Small pivots in a delta robot's forearms swing 40 degrees either way at every pick, above wrapped goods. They get no grease. Design the bearing for one side of such a pivot.

- Pin: 4 mm, smooth steel, fixed in a rod end 20 mm thick.
- Around it swings a bent strip with two legs of 3 mm sheet, 26 mm apart inside, with one bearing in each leg.
- The leg's hole is reamed to 6 mm. The bearing must stay in it by itself.
- It must also keep the leg from rubbing on the rod end, with about 0.2 mm of play on each side.
- Load: half of a 287 N spring pull, always in the same direction, and 180 N for a moment at assembly.
- 2400 are needed a year.

No grease means a plastic that runs dry, so I take bearing acetal with PTFE. The bore fits the pin closely only where the sheet squeezes it, and stays wider under the flange, so I count just those 3 mm. The pressure is 144 N on 4 × 3 mm, or 12 MPa, and 15 MPa for the moment at assembly. The material runs dry at up to 35 MPa.

The gap between leg and rod end is (26 - 20) / 2 = 3 mm. A flange 2.8 mm thick and 9 mm across fills it and leaves the 0.2 mm of play, so no separate washer is needed.

The body is 0.08 mm larger than the hole and presses in. That squeezes the bore within the sheet, so it is turned to 4.15 mm to end up as a running fit on the pin. The bush is 6.3 mm long in all, which carries the body 0.5 mm through the sheet, and a small lead-in starts it straight.

It is turned from rod and parted off. A mould would not pay at 2400 a year.

CAD program (FreeCAD, mm):

```python
"""Pivot bush. Pressed into the stirrup's eye, it turns on the pin; its flange spaces the stirrup from the rod end."""

import FreeCAD as App
import Part
from FreeCAD import Vector

SMALL_LEAD_IN = 0.3
SHANK_D = 20
STIRRUP_T = 3
STIRRUP_SPAN = 32
BUSH_D = 6
BUSH_FLANGE_D = 9
BUSH_BORE = 4.15
BUSH_L = 6.3
BUSH_PLAY = 0.2
BUSH_PRESS = 0.08               # in the reamed eye, which closes the bore to a running fit on the pin
BUSH_FLANGE_T = STIRRUP_SPAN / 2 - STIRRUP_T - SHANK_D / 2 - BUSH_PLAY


def half_section(*points):
    """Half the section of a round piece, as (radius, z), to revolve about Z."""
    corners = [Vector(x, 0, z) for x, z in points]
    return Part.Face(Part.makePolygon(corners + corners[:1]))


r, bore = (BUSH_D + BUSH_PRESS) / 2, BUSH_BORE / 2
bush = half_section((bore, 0), (BUSH_FLANGE_D / 2, 0), (BUSH_FLANGE_D / 2, BUSH_FLANGE_T), (r, BUSH_FLANGE_T), (r, BUSH_L - SMALL_LEAD_IN),
                    (r - SMALL_LEAD_IN, BUSH_L), (bore + SMALL_LEAD_IN, BUSH_L), (bore, BUSH_L - SMALL_LEAD_IN)).revolve(Vector(0, 0, 0), Vector(0, 0, 1), 360)

result = bush
Part.show(result)
```
